This cover closes a toy robot's controller, clamps its circuit board and carries body plates. Datum: centre of the board's outer face, z outward. The 48 x 42 mm case ends at z = 2, where its inside is a cross of 45 x 27 and 35.6 x 39 mm; body plates lie on z = 5. Their rivets need 4 mm holes through 2.3 mm of wall at (0, 12), (0, 18), (±9, 18) and (±15, 18). The 1 mm board and case have screw holes at (±19.2, ±10.4) and 1.7 mm locating holes at (±15, -13.7). Screws are 1.7 x 8 mm, with 5.6 mm in the case. Sockets: 5.9 x 4.5 at (18, ±4.2); 4.25 x 3.2 at (-8.5, ±3); 6.75 x 3.2 at (0, -9.5) and (±10.5, -9.5). The small sockets end at z = 4.2 and their plugs at z = 5.7, and fingers need 3 mm of the plugs. A 5.6 mm button, whose 7.4 mm rim ends at z = 3.2 and must stay under the lid, sits at (0, -1), a lamp at (6, -4), sound outlets at (±9, 12). It must survive a 0.8 m drop. 20,000 yearly.

The drop and the screw bosses call for a tough plastic, so the lid is polycarbonate. Every feature faces in or out, so a two-plate injection mould is enough.

The wall is 1.5 mm in general. Above y = 9, where the rivets snap in, it is 2.3 mm.

The small plugs end only 0.7 mm above the outer face, too little to grip. The lid is therefore sunk by 2.3 mm round them, and their tops stand 3 mm above its floor. Their sockets fill the lower 1.5 mm of that, though, so fingers would get only 1.5 mm of a plain plug, half of what they need, and a deeper field would bare no more. The designer of the leads is therefore asked to bond a cap 1.5 mm high, no wider than the plug, onto each small plug round its leads. Fingers then get 3 mm, from z = 4.2 to 7.2. The caps lie wholly above the outer face, so the lid's openings need no change for them. The sunk field curves round the button, which keeps its full guide.

Four bosses reach down to the board and clamp it. The screw heads sit deep inside them, 1.4 mm above the board, so an 8 mm screw still has 5.6 mm in the case. Two 1.6 mm dowels pass through the board into the case and line up all three before the screws go in.

Socket openings have 0.4 mm of clearance all round. The button's hole is 6.0 mm, and lamp and sound holes are 1.5 mm.

The model, in build123d:

```python
"""Controller lid. z = 0 is the case's far face, 13 below the brief's datum on the board; x and y are the brief's."""

from collections import namedtuple
from functools import cache
from math import radians, tan
from build123d import *

PITCH = 6
T = 3  # plate thickness
HOLE = 4
SINK_D, SINK_FLOOR_D, SINK = 5, 4.8, 0.7  # recess round each hole, on both faces
SOCKET_WALL = T - SINK  # wall behind which a rivet's barb opens
DRAFT = 0.6
LEAD_IN = 0.3
CASE_WALL = 1.4
SCREW_CLEAR = 2
SCREW_SINK_D = 3.8
DOWEL_D = 1.6
DOWEL_L = 2
RUNNING = 0.2
BOX_W = 48
BOX_H = 42
BOX_D = 18
BOX_WALL = 1.5
BOX_SEAM = BOX_D - T
LID_INSIDE, LID_THICK_Y = BOX_D - BOX_WALL, 9  # above this line the lid is as thick as a rivet needs
EAR_SLOT_W, EAR_SLOT_Y = 2.4, 15  # slots in the case's corners, for the barbs of rivets in its sides
ROOM_X, ROOM_Y = BOX_W / 2 - SOCKET_WALL - EAR_SLOT_W - BOX_WALL, BOX_H / 2 - BOX_WALL
BAY_X, BAY_Y = BOX_W / 2 - BOX_WALL, EAR_SLOT_Y - BOX_WALL
BOARD_T = 1
BOARD_TOP = 13
BOARD_SCREWS = [(x, y) for x in (-19.2, 19.2) for y in (-10.4, 10.4)]
BOARD_DOWELS, DOWEL_BOSS_D = [(-15, -13.7), (15, -13.7)], 2.8  # they set board and case to the lid
LID_BOSS_D = 5.6
MOTOR_PORTS, CELL_PORTS = [(-8.5, 3), (-8.5, -3)], [(18, 4.2), (18, -4.2)]
DATA_PORTS = [(-10.5, -9.5), (0, -9.5), (10.5, -9.5)]  # sensor, programming, sensor
Connector = namedtuple("Connector", "pins pitch length width height mated")  # mated: its height with the plug in
MOTOR_PLUG, DATA_PLUG = Connector(2, 1.25, 4.25, 3.2, 4.2, 5.7), Connector(4, 1.25, 6.75, 3.2, 4.2, 5.7)  # Molex PicoBlade
CELL_PLUG = Connector(2, 2, 5.9, 4.5, 6, 8)  # JST PH
WELL, WELL_WALL, WELL_X, WELL_FOOT, WELL_STEP = 2.3, 1.2, 15.5, -14.2, (-2, -5.8)  # the lid is sunk round the small plugs, whose tops are 3 above the sunk floor; caps on the plugs add 1.5 for the fingers
BUZZER_AT, MICROPHONE_AT, LAMP_AT, BUTTON_AT = (11.3, 12), (-9, 12), (6, -4), (0, -1)
SOUND_HOLE = 1.5
BUTTON_D = 5.6
BUTTON_RIM_D = 7.4
FIRST_ROW = 8


def row(k):
    """Height of the robot's k-th row of holes above the ground."""
    return FIRST_ROW + k * PITCH


POST_ROWS = (6, 7)
BOX_Z = row(4)
BASE = (Align.CENTER, Align.CENTER, Align.MIN)
TOP = (Align.CENTER, Align.CENTER, Align.MAX)
SIDES = (1, -1)


def lean(height):
    """What a face draws in over that height."""
    return height * tan(radians(DRAFT))


def turned(outline):
    """A closed outline of (radius, z), ready to revolve about z."""
    with BuildSketch(Plane.XZ) as section:
        with BuildLine():
            Polyline(outline, close=True)
        make_face()
    return section.sketch


@cache
def rivet_hole(back_recess=True):
    """Cutter for one hole through a plate that lies on z = 0; without the back recess it serves a case's wall or a lug."""
    back = [(HOLE / 2, T - SINK), (SINK_FLOOR_D / 2, T - SINK), (SINK_D / 2, T)] if back_recess else [(HOLE / 2, T)]
    with BuildPart() as cutter:
        revolve(turned([(0, 0), (SINK_D / 2, 0), (SINK_FLOOR_D / 2, SINK), (HOLE / 2, SINK), *back, (0, T)]))
    return cutter.part


def mouth(d):
    """Cutter for the lead-in of a hole that starts on z = 0 and runs up."""
    with BuildPart() as cutter:
        Cone(d / 2 + LEAD_IN, d / 2, LEAD_IN, align=BASE)
    return cutter.part


def dowel(length):
    """It hangs from z = 0."""
    with BuildPart() as part:
        Cylinder(DOWEL_D / 2, length, align=TOP)
        chamfer(part.edges().group_by(Axis.Z)[0], LEAD_IN)
    return part.part


GUARD_RIVETS = [(side * k * PITCH, row(7)) for side in SIDES for k in (1.5, 2.5)]
POST_RIVETS = [(0, row(k)) for k in POST_ROWS]


def on_box(points):
    return [(-x, z - BOX_Z) for x, z in points]


def cross(inset):
    """The controller's inside, which the board fills."""
    with BuildSketch() as outline:
        Rectangle(2 * (ROOM_X - inset), 2 * (ROOM_Y - inset))
        Rectangle(2 * (BAY_X - inset), 2 * (BAY_Y - inset))
    return outline.sketch


def plug_well(wall=0):
    """The sunk field round the motor and data sockets; it keeps clear of the button."""
    (step_x, step_y), left, foot = WELL_STEP, -WELL_X - wall, WELL_FOOT - wall
    with BuildSketch() as outline:
        Polygon((left, foot), (-left, foot), (-left, step_y + wall), (step_x + wall, step_y + wall), (step_x + wall, LID_THICK_Y - WELL_WALL + wall),
                (left, LID_THICK_Y - WELL_WALL + wall), align=None)
        fillet(outline.vertices(), 1)
        with Locations(BUTTON_AT):
            Circle(BUTTON_RIM_D / 2 + 2 * RUNNING + WELL_WALL - wall, mode=Mode.SUBTRACT)
    return outline.sketch


well, tub = BOX_D - BOARD_TOP - CASE_WALL, BOX_D - WELL - WELL_WALL
with BuildPart() as part:
    with BuildSketch(Plane.XY.offset(BOX_SEAM)):
        RectangleRounded(BOX_W, BOX_H, 0.5)
    extrude(amount=T)
    extrude(Pos(0, 0, BOX_SEAM) * cross(0), amount=SINK, mode=Mode.SUBTRACT)
    with BuildSketch(Plane.XY.offset(BOX_SEAM)):
        add(cross(0))
        with Locations((0, LID_THICK_Y)):
            Rectangle(BOX_W, BOX_H, align=(Align.CENTER, Align.MIN), mode=Mode.SUBTRACT)
    extrude(amount=LID_INSIDE - BOX_SEAM, mode=Mode.SUBTRACT)
    with Locations(*[(x, y, LID_INSIDE) for x, y in BOARD_SCREWS]):
        Cone(LID_BOSS_D / 2, LID_BOSS_D / 2 + lean(LID_INSIDE - BOARD_TOP), LID_INSIDE - BOARD_TOP, align=TOP)
    extrude(Pos(0, 0, tub) * plug_well(WELL_WALL), amount=LID_INSIDE - tub, dir=(0, 0, 1))
    with Locations(*[(x, y, BOARD_TOP) for x, y in BOARD_DOWELS]):
        Cylinder(DOWEL_BOSS_D / 2, tub - BOARD_TOP, align=BASE)
        add(dowel(BOARD_T + DOWEL_L))
    extrude(Pos(0, 0, BOX_D) * plug_well(), amount=WELL, dir=(0, 0, -1), mode=Mode.SUBTRACT)
    with Locations((*BUTTON_AT, LID_INSIDE)):
        add(mouth(BUTTON_D + 2 * RUNNING), mode=Mode.SUBTRACT)
    with Locations(*[(x, y, BOX_D) for x, y in BOARD_SCREWS]):
        Hole(SCREW_CLEAR / 2)
        Cone(SCREW_SINK_D / 2 - 2 * lean(well), SCREW_SINK_D / 2, well, align=TOP, mode=Mode.SUBTRACT)
    with Locations(*[(x, y, BOX_SEAM) for x, y in on_box(GUARD_RIVETS + POST_RIVETS)]):
        add(rivet_hole(), mode=Mode.SUBTRACT)
    with BuildSketch(Plane.XY.offset(tub)):
        for kind, ports in ((CELL_PLUG, CELL_PORTS), (MOTOR_PLUG, MOTOR_PORTS), (DATA_PLUG, DATA_PORTS)):
            with Locations(*ports):
                RectangleRounded(kind.length + 0.8, kind.width + 0.8, 0.5)
        with Locations(BUTTON_AT):
            Circle((BUTTON_D + 2 * RUNNING) / 2)
        with Locations(MICROPHONE_AT, LAMP_AT, (-MICROPHONE_AT[0], BUZZER_AT[1])):  # microphone and buzzer in line with holes of the body plates over them
            Circle(SOUND_HOLE / 2)
    extrude(amount=BOX_D - tub, mode=Mode.SUBTRACT)

result = part.part
```
